- A ski that slides on wet, scaly steel and keeps a foam water seal from wearing.
- Datum: the steel surface under the seal's centre; x across the travel, y along it, z up.
- Foam glued on top: 82 x 29 mm, pressing down with 24 N. Sound window 70 x 16, corners R5.5.
- Chamber above: ends at x ±43, but from z 15.55 up, at the working squeeze, it reaches x -46.7 and 48.9 above the tabs; the ski must stay below that at the top of its travel. A 0.5 mm plate under it stands at z 6.05 at the working squeeze. Its two tabs, 6 mm wide about y = 0, reach x ±44.5 and must tow the ski.
- Against the plate, the ski moves 2.2 mm down and 2.6 mm up.
- On small pipes chamber and ski rise between the carriage's axle lugs, whose inner ends stand at y ±18.3.
- Must climb 2 mm weld caps in both directions, and serve on pipes from 141 mm, travelling round them.
- Changed on site without tools; the user must see when the squeeze is right.
- 200 a year, plus spares.

Sliding, springing and climbing all suit thin hard strip: 301, 0.25 mm thick, laser cut and bent.

Both long edges turn up at 45° to noses 3 mm high, above the 2 mm caps. At each end a clip 12 mm wide stands up, 0.2 mm off the chamber, with a flared top that leads it over the tab. The clip must spring out 1.3 mm; soft steel would stay bent, and even hard strip needs a test.

A slot 6.3 mm wide, from z 3.45 to 8.75, gives the 0.5 mm tab its 4.8 mm of travel. Notches in the clip's edges at z 6.3 mark the plate's mid-thickness at the right squeeze.

Small pipes are the weak spot. Beside the window, bending the strip to 141 mm takes about 300 N mm and the foam gives some 35; the clips stiffen the middle. So it stays nearly flat and leaks more there. That needs a test.

CAD program (build123d, mm):

```python
"""Wear plate.  It springs onto the gasket plate's tabs, and is changed with its foam."""

import math
from build123d import *

UP = (Align.CENTER, Align.CENTER, Align.MIN)
FOAM_T, FOAM_SQUEEZE = 8, 2.2  # soft closed-cell foam, drawn at its free thickness; at work it presses with about 20 kPa
FOAM_GIVE = 2.6  # the ski rides so much higher over weld caps and scale
WEAR_T, PLATE_T = 0.25, 0.5  # spent water seeps out under the wear plate
PLATE_Z = WEAR_T + FOAM_T - FOAM_SQUEEZE
CHAMBER_L = 86
WINDOW_L, WINDOW_W, WINDOW_R = 70, 16, 5.5  # for a 64 mm array
FOAM_W = 29
HOOK_W = 6
HOOK_PLAY = 0.15
WEAR_L, WEAR_BEND_R, WEAR_CORNER_R, NOSE_ANGLE, NOSE_L = 84, 1, 1, 45, 3.7  # the noses stand 3 high
CLIP_X, CLIP_W, CLIP_L = CHAMBER_L / 2 + 0.2, 12, 8.5  # the wear plate's upright ends
MARK_DEPTH = 0.7  # notches in the clips: on a pipe, the chamber is set so that the gasket plate stands level with them
MARK_Z = PLATE_Z + PLATE_T / 2
FLARE_ANGLE, FLARE_L = 30, 2.7  # leads the clips over the tabs


def outline(corners):
    """A face from (x, y, corner radius) points."""
    with BuildSketch(mode=Mode.PRIVATE) as sketch:
        Polygon(*[c[:2] for c in corners], align=None)
        for x, y, r in corners:
            if r:
                fillet(sketch.vertices().sort_by_distance((x, y, 0))[0], r)
    return sketch.sketch


def turned_up(flat, *bends):
    """Section of the wear plate: flat to each side of the middle, then bends, each as (angle, straight leg)."""
    faces = []
    for height in (0, WEAR_T):
        point, way, corners = Vector(flat, height), Vector(1, 0), []
        for angle, leg in bends:
            r = WEAR_BEND_R + (WEAR_T - height if angle > 0 else height)
            tangent = r * math.tan(math.radians(abs(angle)) / 2)
            point += way * tangent
            corners.append((point.X, point.Y, r))
            way = way.rotate(Axis.Z, angle)
            point += way * (tangent + leg)
        corners.append((point.X, point.Y, 0))
        faces.append([(-x, y, r) for x, y, r in corners[::-1]] + corners)
    return outline(faces[0] + faces[1][::-1])


with BuildPart() as plate:
    with BuildSketch(Plane.YZ):
        add(turned_up(FOAM_W / 2, (NOSE_ANGLE, NOSE_L)))
    extrude(amount=WEAR_L / 2, both=True)
    with BuildSketch(Plane.XZ):
        add(turned_up(CLIP_X - WEAR_BEND_R, (90, CLIP_L), (-FLARE_ANGLE, FLARE_L)))
    extrude(amount=CLIP_W / 2, both=True)
    across = [e for e in plate.edges() if abs(e.length - WEAR_T) < 1e-3]
    fillet([e for e in across if e.center().Z > WEAR_BEND_R + WEAR_T + 1e-3], WEAR_CORNER_R)
    with BuildSketch():
        RectangleRounded(WINDOW_L, WINDOW_W, WINDOW_R)
    extrude(amount=WEAR_T, mode=Mode.SUBTRACT)
    with Locations((0, 0, PLATE_Z - FOAM_GIVE)):  # the tabs ride up and down in these windows
        Box(2 * CHAMBER_L, HOOK_W + 2 * HOOK_PLAY, FOAM_GIVE + PLATE_T + FOAM_SQUEEZE, align=UP, mode=Mode.SUBTRACT)
    with BuildSketch(Plane.YZ):  # marks of the working squeeze
        with Locations((-CLIP_W / 2, MARK_Z), (CLIP_W / 2, MARK_Z)):
            RegularPolygon(MARK_DEPTH, 4)
    extrude(amount=CHAMBER_L, both=True, mode=Mode.SUBTRACT)

result = plate.part
```
